A 215 g drone with a camera under its belly needs something to land on; two equal pieces, one at each side, share the job. X points sideways from the drone's centre, Y along it, heights from the floor.
- Belly: flat, at 31. For each piece two 1.7 mm screws at X 24.5, Y ±43, and two locating holes of 2.5, 2.5 deep, at X 30, Y ±43.
- Camera: underside at 20.6, within X ±14.5.
- Battery door: between Y −4.8 and 26.8, hinged at X 33; it swings down and outward past upright, and must find a stop there.
- Hard landings on floors and short grass; the piece should give, not break.
- Replaceable with a screwdriver. 100,000 a year.

One bowed loop serves as both legs and runner. Its feet sit at Y ±43, so the space between them stays free for the battery door, which comes to rest on the runner.

The runner bows out to X 57.5 in the middle, so the middles of a pair's runners stand 115 mm apart; each skid is about 94 mm long. The legs lean outward by about 22°, and on a hard landing they spread and take up the shock. PP stands such bending many times.

The section is 7.6 wide and the runner 3.4 high. In the runner a groove from above leaves walls and floor of about 1.1 mm, which saves mass and avoids sink marks; three ribs across it keep the runner's walls from folding. The groove runs up the legs to a height of about 21, where draft has thinned its walls to 0.7; above that the legs are solid, about 3.2 thick, and may show slight sink marks. The feet are solid, 2.4 thick. Each has a 2.4 mm peg beside its screw, so one screw per foot is enough and the foot can't turn.

The part in build123d (millimetres):

```python
"""Skid."""

import math
from build123d import *

DRAFT = 0.7
BELLY = 31
BIG_CLEAR = 1.9
SKID_X, SKID_KNEE_X, SKID_Y, SKID_W, SKID_H, SKID_BEND = 57.5, 51, 43, 7.6, 3.4, 4.5
SKID_SCREW_X, SKID_PEG_X, SKID_PEG_D, SKID_FOOT = 24.5, 30, 2.4, 2.4


def slope(angle):
    return math.tan(math.radians(angle))


def post(d, z0, z1, draft=DRAFT, mode=Mode.ADD):
    """A round boss or hole at the current places: d across at z0, narrowing toward z1."""
    far = d - 2 * abs(z1 - z0) * slope(draft)
    low, high = (d, far) if z1 > z0 else (far, d)
    with Locations((0, 0, (z0 + z1) / 2)):
        if draft:
            Cone(low / 2, high / 2, abs(z1 - z0), mode=mode)
        else:
            Cylinder(d / 2, abs(z1 - z0), mode=mode)


def bore(d, z0, z1, draft=0):
    post(d, z0, z1, draft, Mode.SUBTRACT)


def pad(xs, ys, z0, z1, r=0, draft=DRAFT, mode=Mode.ADD):
    """A rectangular rib or pocket between xs and ys at z0, narrowing toward z1, with corners of radius r."""
    with BuildSketch(Plane.XY.offset(z0), mode=Mode.PRIVATE) as plan:
        with Locations((sum(xs) / 2, sum(ys) / 2)):
            if r:
                RectangleRounded(abs(xs[1] - xs[0]), abs(ys[1] - ys[0]), r)
            else:
                Rectangle(abs(xs[1] - xs[0]), abs(ys[1] - ys[0]))
    extrude(plan.sketch, amount=z1 - z0, taper=draft, mode=mode)


def pocket(xs, ys, z0, z1, r=0, draft=0):
    pad(xs, ys, z0, z1, r, draft, Mode.SUBTRACT)


def about(middle, width):
    return middle - width / 2, middle + width / 2


def skid_line(depth):
    """Seen from the front: foot, leg and runner, at a depth from the skid's underside (0) to its top (1)."""
    under = [(SKID_SCREW_X - 8, BELLY - SKID_FOOT), (SKID_PEG_X + 2.2, BELLY - SKID_FOOT), (SKID_KNEE_X - 7.4, 0), (SKID_X + 8, 0)]
    over = [(SKID_SCREW_X - 8, BELLY), (SKID_PEG_X + 4.8, BELLY), (SKID_KNEE_X - 5.4, SKID_H), (SKID_X + 8, SKID_H)]
    return [(a[0] + (b[0] - a[0]) * depth, a[1] + (b[1] - a[1]) * depth) for a, b in zip(under, over)]


def skid_side(low, high):
    with BuildPart() as side:
        with BuildSketch(Plane.XZ):
            with BuildLine():
                for t in (low, high):
                    FilletPolyline(*skid_line(t), radius=SKID_BEND)
                for end in (0, -1):
                    Line(skid_line(low)[end], skid_line(high)[end])
            make_face()
        extrude(amount=SKID_Y + SKID_W, both=True)
    return side.part


def skid_plan(width, start, draft):
    """Seen from above: a bowed runner that turns in to the two feet."""
    with BuildPart() as plan:
        with BuildSketch(Plane.XY.offset(-1)):
            for grow, mode in ((width / 2, Mode.ADD), (-width / 2, Mode.SUBTRACT)):
                with BuildSketch(mode=Mode.PRIVATE) as loop:
                    with BuildLine():
                        y, x = SKID_Y + grow, SKID_KNEE_X + grow
                        Polyline((x, y), (start, y), (start, -y), (x, -y))
                        ThreePointArc((x, -y), (SKID_X + grow, 0), (x, y))
                    make_face()
                    fillet(loop.vertices().group_by(Axis.X)[-1], 6 + grow)
                add(loop.sketch_local, mode=mode)
        extrude(amount=BELLY + 2, taper=draft)
    return plan.part


with BuildPart() as groove:
    add(skid_plan(SKID_W - 2.2, SKID_PEG_X + 9, -0.55))
    add(skid_side(0.33, 1.5), mode=Mode.INTERSECT)
    for y in (-22, 0, 22):  # ribs across the runner
        pocket((SKID_KNEE_X - 4, SKID_X + 8), about(y, 1.2), 0, SKID_H + 3, draft=1)
with BuildPart() as skid:
    add(skid_plan(SKID_W, SKID_SCREW_X - 3.2, 0.55))
    add(skid_side(0, 1), mode=Mode.INTERSECT)
    add(groove.part, mode=Mode.SUBTRACT)
    with Locations((SKID_PEG_X, SKID_Y), (SKID_PEG_X, -SKID_Y)):
        post(SKID_PEG_D, BELLY, BELLY + 2.2, 1.5)
    with Locations((SKID_SCREW_X, SKID_Y), (SKID_SCREW_X, -SKID_Y)):
        bore(BIG_CLEAR, BELLY - SKID_FOOT, BELLY)

result = skid.part
```
